This is the right leg of a small walking toy. A crank pin carries it, and a rocker guides its upper end. The datum is the crank pin's axis; x runs rearward, y up and z outward from the toy's middle plane, in mm.

1. The crank pin is a split peg 4.6 across from z 14.8 to 23.4. Its barbs, 5.2 across, meet the edge of a 4.7 bore at z 22.2, and need room to open.
2. The rocker's pivot is at (-13.85, 26.05): a 3.45 bore from z 17.9 to 20.9, in a boss 5.3 across. Its plate starts at z 19.4.
3. The sole's top is at y -27.7. It has slots 1.96 x 2.96 and 3.3 deep at x -11.2, -7.1 and -3.0, from z 15.0 to 18.0. A spring finger outside the front slot, with its near side at z 18.0 and its underside at y -29.6, can hold a catch.
4. It carries the whole toy, 0.5 N, about once a second.
5. Light, and 200,000 a year.

One ABS moulding, hollowed from its inner side, keeps the leg light and lets a straight-pull tool make it. Walls are 1.1 mm in the thigh and 1.3 in the shin's outer face. The toe is solid, nearly 4 mm high, and the web at the knee between the two hollows is about 3 mm thick: these cool last and may sink.

The inner face is at z 15.0, 0.2 clear of the crank. The hip bore is 4.7 at its outer end, where the barbs catch, and opens slightly inward with draft. It ends at z 22.0, which leaves 0.2 to the barbs, and bears over 6.5 mm behind its lead-in. A recess 7 across lets the barbs spring open, and the thigh's domed face at z 25.9 stands past the peg's tip.

The upper arm stops at z 19.2, under the rocker's plate. Its 3.2 pin stands in a recess that takes the rocker's boss, so the pin is carried from z 17.9 outward and not just in the thin plate.

At the foot, three teeth 2 x 3 mm and 3 long are pressed into the sole's slots. A 0.4 bead on the front one catches under the spring finger.

The model, in build123d:

```python
"""Leg right. It is drawn as its mirror image, with z outward, and mirrored at the end: in the result z runs inward, so the brief's z 15.0 lies at -15.0."""

import functools
import math
from build123d import *

ON = None  # in an outline: (x, y) is a sharp corner, (x, y, r) a rounded one, (x, y, ON) a point on a curve
DRAFT = 1  # degrees
FINE_DRAFT = 0.6  # on pegs, bosses and ribs
WALL = 1.3
RIB = 1.1
PLAY = 0.2  # end float and running clearance
HIP_HEIGHT = 31
BODY_TILT = 35
CRANK_THROW = 4.7
CRANK_ANGLE = -80  # left crank pin, from the rearward level
JAW_CENTRES = 31.5
LEG_CENTRES = 29.5
ROCKER_CENTRES = 13.2
PIVOT_BORE = 4.7  # at the barbs, where the drafted peg is slimmest
CRANK_CAM_TOP = 14.8
CRANK_PIN_CATCH = 22.2
LEG_IN = CRANK_CAM_TOP + PLAY
THIGH = [(8.9, 3.4, 1.5), (4.2, 10.9, ON), (-2.4, 15.7, 4), (-11.6, 11.1, ON), (-17, 0.6, ON), (-16.6, -10, 4), (-11.7, -13.2, ON), (-6.2, -15.4, 1), (1.9, -6.8, ON)]
THIGH_FACE = [(7.4, 3.1, 1.2), (3.3, 8.7, ON), (-2.1, 11.9, 3), (-8.9, 7.8, ON), (-13.3, -0.5, ON), (-14.3, -9.4, 3), (-10.6, -12.2, ON), (-6.4, -14.2, 0.8), (1.3, -6.2, ON)]
THIGH_LEVELS = [(18, 0.04), (21.5, 0.2), (23.8, 0.57), (25.2, 1.05), (26.2, 1.7)]  # height, and how far the outline has gone over into that of the face
THIGH_WALL = 1.1
THIGH_BLEND = 0.6
THIGH_OUT = 25.9
THIGH_CROWN = (-3, 0, 90)  # middle and radius of the domed face
HIP_BOSS_D = 9.2
HIP_RECESS_D = 7
UPPER_ARM = (6.4, 5.4)  # wide at the thigh and at the pin
UPPER_ARM_ROOT = 12  # from the hip, inside the thigh
UPPER_ARM_ROOM = 2.9
UPPER_ARM_OUT = 19.2
ROCKER_PIN_D = 3.2
ROCKER_SEAT = 17.7  # the pin stands in a recess, and runs in a boss under its lever
ROCKER_BOSS_D = 5.4
SOLE_H = 3.3
FOOT_BOTTOM = SOLE_H - HIP_HEIGHT
SHIN = [(0, -7.4), (6.3, -12.1, 2.5), (6.6, -15.5, 2.5), (-1.4, FOOT_BOTTOM), (-12.6, FOOT_BOTTOM), (-17.2, -25.9), (-17.2, -24.6, 0.4), (-12.2, -23.8, 0.4), (-11.2, -24.9), (-7.4, -21.8, ON), (-5.1, -13)]
SHIN_ROOM = [(0.4, -9.6, 0.5), (5, -12.8, 1), (5.2, -15.2, 1), (-2.1, -26.1, 0.5), (-8.8, -26.1, 0.4), (-5.3, -21.8, 4), (-3.7, -15, 0.5)]
SHIN_OUT = 21.4
TOE_TAPER = (-8, -17.6, 18.4)  # from, to, and the toe's outer side there
ANKLE_PAD = [(-2.4, -20.6), (-0.1, -22.9), (-3, -25.9), (-5.4, -23.6)]
ANKLE_RIB = ((-2.7, -23.25), 46, 3.2, 1)  # on the pad: middle, direction, length, height
TOE = [(-17.2, -25.9), (-13.4, -26.6), (-12.2, -23.8, 0.4), (-17.2, -24.6, 0.4)]
TOE_IN = 1  # by which the claw stands out on the inner side
KNEE_NOTCH = [(-0.4, -8.3), (0.9, -9.8), (-3.7, -13.9), (-5.1, -12.6)]
KNEE_DEPTH = 0.35
KNEE_SEAM = [(0.4, -7.2), (1.6, -8.7), (-1.8, -12.6), (-1, -13.4), (-4.2, -16.6), (-6.6, -15.2)]
FOOT_TEETH = (-11.2, -7.1, -3)
FOOT_TOOTH = (2, 3, 3)  # wide, long, thick
FOOT_BEAD = [(0.1, -0.1), (0.65, 0.4), (0.85, 0.4), (1.15, -0.1)]  # on the front tooth: up from its tip, out from its side
LEVER_PLATE = (UPPER_ARM_OUT + PLAY, 20.9)


def polar(length, angle, origin=(0, 0)):
    return (origin[0] + length * math.cos(math.radians(angle)), origin[1] + length * math.sin(math.radians(angle)))


def lean(height, draft=DRAFT):
    return abs(height) * math.tan(math.radians(draft))


def bearing(a, b):
    return math.degrees(math.atan2(b[1] - a[1], b[0] - a[0]))


def leg_direction(hip):
    """From the crank pin to the pin of the upper arm."""
    span = math.dist(hip, JAW_PIVOT)
    return bearing(hip, JAW_PIVOT) - math.degrees(math.acos((span**2 + LEG_CENTRES**2 - ROCKER_CENTRES**2) / (2 * span * LEG_CENTRES)))


def in_body(point):
    """A point of the toy's tilted body, measured from the crank's axis, as (x from that axis, height over the floor)."""
    return polar(point[1], 90 - BODY_TILT, polar(point[0], -BODY_TILT, CRANK_AXIS))


CRANK_AXIS = (0, HIP_HEIGHT - polar(CRANK_THROW, CRANK_ANGLE)[1])
JAW_PIVOT = in_body((-JAW_CENTRES, 0))
LEFT_HIP = polar(CRANK_THROW, CRANK_ANGLE, CRANK_AXIS)
LEG_ANGLE = leg_direction(LEFT_HIP)


def outline(points, z=0, inset=0):
    """The face at height z that lies inset inside these points."""
    flat = [Vector(p[0], p[1], z) for p in points]
    count = len(flat)
    hand = math.copysign(1, sum(flat[k - 1].cross(flat[k]).Z for k in range(count)))
    inward = [Vector(0, 0, hand).cross((flat[k] - flat[k - 1]).normalized()) for k in range(count)]
    flat = [p + (a + b) * (inset / (1 + a.dot(b))) for p, a, b in zip(flat, inward, inward[1:] + inward[:1])]
    corners = [k for k, p in enumerate(points) if len(p) == 2 or p[2] is not ON]
    runs = [[flat[k % count] for k in range(a, b + 1 + count * (b <= a))] for a, b in zip(corners, corners[1:] + corners[:1])]
    sides = [Edge.make_line(*run) if len(run) == 2 else Edge.make_spline(run) for run in runs]
    cuts = []
    for k, before, after in zip(corners, sides[-1:] + sides[:-1], sides):
        bend = math.atan2((before % 1).cross(after % 0).Z, (before % 1).dot(after % 0))
        radius = max(points[k][2] - inset * math.copysign(1, bend * hand), 0.15) if len(points[k]) > 2 else 0
        cuts.append(min(radius * math.tan(abs(bend) / 2), 0.49 * before.length, 0.49 * after.length))
    sides = [s.trim(a / s.length, 1 - b / s.length) if a or b else s for s, a, b in zip(sides, cuts, cuts[1:] + cuts[:1])]
    edges = []
    for cut, before, after in zip(cuts, sides[-1:] + sides[:-1], sides):
        if cut and before.geom_type == after.geom_type == GeomType.LINE:
            edges.append(Edge.make_tangent_arc(before @ 1, before % 1, after @ 0))
        elif cut:
            edges.append(Edge.make_spline([before @ 1, after @ 0], [before % 1, after % 0]))
        edges.append(after)
    return Face(Wire(edges))


def skinned(faces, ruled=True):
    return Solid.make_loft([face.outer_wire() for face in faces], ruled)


def prism(points, z0, z1, inset=0, draft=DRAFT, bevel=0):
    """An outline drawn from z0 to z1; it narrows by the draft and may end in a bevel."""
    levels = [(z0, inset), (z1 - math.copysign(bevel, z1 - z0), inset + lean(abs(z1 - z0) - bevel, draft))]
    if bevel:
        levels.append((z1, levels[1][1] + bevel))
    return skinned([outline(points, *level) for level in levels])


def post(at, d, z0, z1, draft=FINE_DRAFT, bevel=0):
    """A round boss, pin or core that is d across at z0 and narrows toward z1."""
    end, neck = d / 2 - lean(z1 - z0, draft), z1 - math.copysign(bevel, z1 - z0)
    section = [(0, z0), (d / 2, z0), *([(end, neck), (end - bevel, z1)] if bevel else [(end, z1)]), (0, z1)]
    return Pos(at[0], at[1]) * Solid.revolve(Plane.XZ * outline(section), 360, Axis.Z)


def socket(at, d, mouth, floor, lead=0.3, land=None):
    """The room of a hole with a lead-in at its mouth. With land, only so much over its floor is straight; the rest opens with draft."""
    way, depth = math.copysign(1, floor - mouth), abs(floor - mouth) - lead
    drafted = land is not None and depth > land
    wide = d / 2 + (lean(depth - land, FINE_DRAFT) if drafted else 0)
    seat = [(d / 2, floor - way * land)] if drafted and land else []
    section = [(0, mouth - way * 0.1), (wide + lead + 0.1, mouth - way * 0.1), (wide, mouth + way * lead), *seat, (d / 2, floor), (0, floor)]
    return Pos(at[0], at[1]) * Solid.revolve(Plane.XZ * outline(section), 360, Axis.Z)


def oblong(x0, x1, y0, y1, radius=0):
    return [(x, y, radius) if radius else (x, y) for x, y in ((x0, y0), (x1, y0), (x1, y1), (x0, y1))]


def turned(points, angle, at=(0, 0)):
    return [(*polar(p[1], angle + 90, polar(p[0], angle, at)), *p[2:]) for p in points]


def across(points, reach=60):
    """An outline in X and Z, drawn through the whole height."""
    return Solid.extrude(Plane.XZ * outline(points, -reach), (0, -2 * reach, 0))


def thigh_body(inset=0):
    """Upright sides, a rounded shoulder and a domed face."""
    def between(share):
        return [(a[0] + (b[0] - a[0]) * share, a[1] + (b[1] - a[1]) * share, a[2] and a[2] + (b[2] - a[2]) * share) for a, b in zip(THIGH, THIGH_FACE)]

    levels = [(LEG_IN - inset, 0), *[(z - inset * min(share, 0.5), share) for z, share in THIGH_LEVELS]]
    sides = skinned([outline(between(share), z, inset + lean(z - LEG_IN)) for z, share in levels], ruled=False)
    x, y, radius = THIGH_CROWN
    return sides & Pos(x, y, THIGH_OUT - radius) * Rot(90, 0, 0) * Solid.make_sphere(radius - inset, angle1=-90, angle2=90)


def knee_notch(inset=0):
    """The step in the thigh's edge over the shin."""
    return prism(KNEE_NOTCH, THIGH_OUT + 1, LEG_IN - 2 if inset else SHIN_OUT - KNEE_DEPTH - 0.1, -inset - 0.1)


def upper_arm():
    start, end = UPPER_ARM_ROOT, LEG_CENTRES + UPPER_ARM[1] / 2
    return turned([(start, -UPPER_ARM[0] / 2), (end, -UPPER_ARM[1] / 2, 2.6), (end, UPPER_ARM[1] / 2, 2.6), (start, UPPER_ARM[0] / 2)], LEG_ANGLE)


def upper_arm_room():
    return turned(oblong(UPPER_ARM_ROOT, LEG_CENTRES - ROCKER_BOSS_D / 2 - 1.6, -UPPER_ARM_ROOM / 2, UPPER_ARM_ROOM / 2, 1.3), LEG_ANGLE)


@functools.cache
def make_leg_left():
    start, toe, toe_out = TOE_TAPER
    pin = polar(LEG_CENTRES, LEG_ANGLE)
    with BuildPart() as shin:
        add(prism(SHIN, LEG_IN, SHIN_OUT))
        add(across([(start, SHIN_OUT), (toe, toe_out), (toe, THIGH_OUT), (start, THIGH_OUT)]), mode=Mode.SUBTRACT)
        add(prism(ANKLE_PAD, SHIN_OUT - 0.1, SHIN_OUT + 0.5, draft=30))
        middle, way, length, height = ANKLE_RIB
        add(prism(turned(oblong(-length / 2, length / 2, -RIB / 2, RIB / 2), way, middle), SHIN_OUT + 0.4, SHIN_OUT + 0.5 + height, draft=3))
        add(prism(TOE, LEG_IN, LEG_IN - TOE_IN, draft=15))
        add(prism(KNEE_SEAM, SHIN_OUT + 1, SHIN_OUT - KNEE_DEPTH), mode=Mode.SUBTRACT)
    with BuildPart() as leg:
        add(thigh_body())
        fillet(leg.faces().sort_by(Axis.Z)[-1].edges(), THIGH_BLEND)
        add(shin.part)
        add(knee_notch(), mode=Mode.SUBTRACT)
        add(prism(upper_arm(), LEG_IN, UPPER_ARM_OUT, bevel=0.3))
        add(thigh_body(THIGH_WALL) - knee_notch(RIB) - post((0, 0), HIP_BOSS_D, THIGH_OUT, LEG_IN - 2), mode=Mode.SUBTRACT)
        add([prism(SHIN_ROOM, LEG_IN, SHIN_OUT - WALL), prism(upper_arm_room(), LEG_IN, UPPER_ARM_OUT - WALL)], mode=Mode.SUBTRACT)
        add(post(pin, ROCKER_BOSS_D + 0.9, UPPER_ARM_OUT + 0.1, ROCKER_SEAT, DRAFT), mode=Mode.SUBTRACT)
        add(post(pin, ROCKER_PIN_D, ROCKER_SEAT, LEVER_PLATE[1] + 0.3, bevel=0.3))
        add([prism(oblong(x - FOOT_TOOTH[0] / 2, x + FOOT_TOOTH[0] / 2, FOOT_BOTTOM - FOOT_TOOTH[1], FOOT_BOTTOM + 0.7, 0.4), LEG_IN, LEG_IN + FOOT_TOOTH[2], draft=0) for x in FOOT_TEETH])
        bead = [(FOOT_BOTTOM - FOOT_TOOTH[1] + up, LEG_IN + FOOT_TOOTH[2] + out) for up, out in FOOT_BEAD]
        extrude(Plane.YZ * outline(bead, FOOT_TEETH[0] - 0.1), amount=FOOT_TOOTH[0] / 2 - 0.1, dir=(1, 0, 0))
        add(socket((0, 0), PIVOT_BORE, LEG_IN, CRANK_PIN_CATCH, 0.5, 0), mode=Mode.SUBTRACT)
        add(post((0, 0), HIP_RECESS_D, THIGH_OUT + 1, CRANK_PIN_CATCH - PLAY, DRAFT), mode=Mode.SUBTRACT)
    return leg.part


part = make_leg_left()
plane = Plane.XY

with BuildPart() as other:
    add(part.mirror(plane))

result = other.part
```
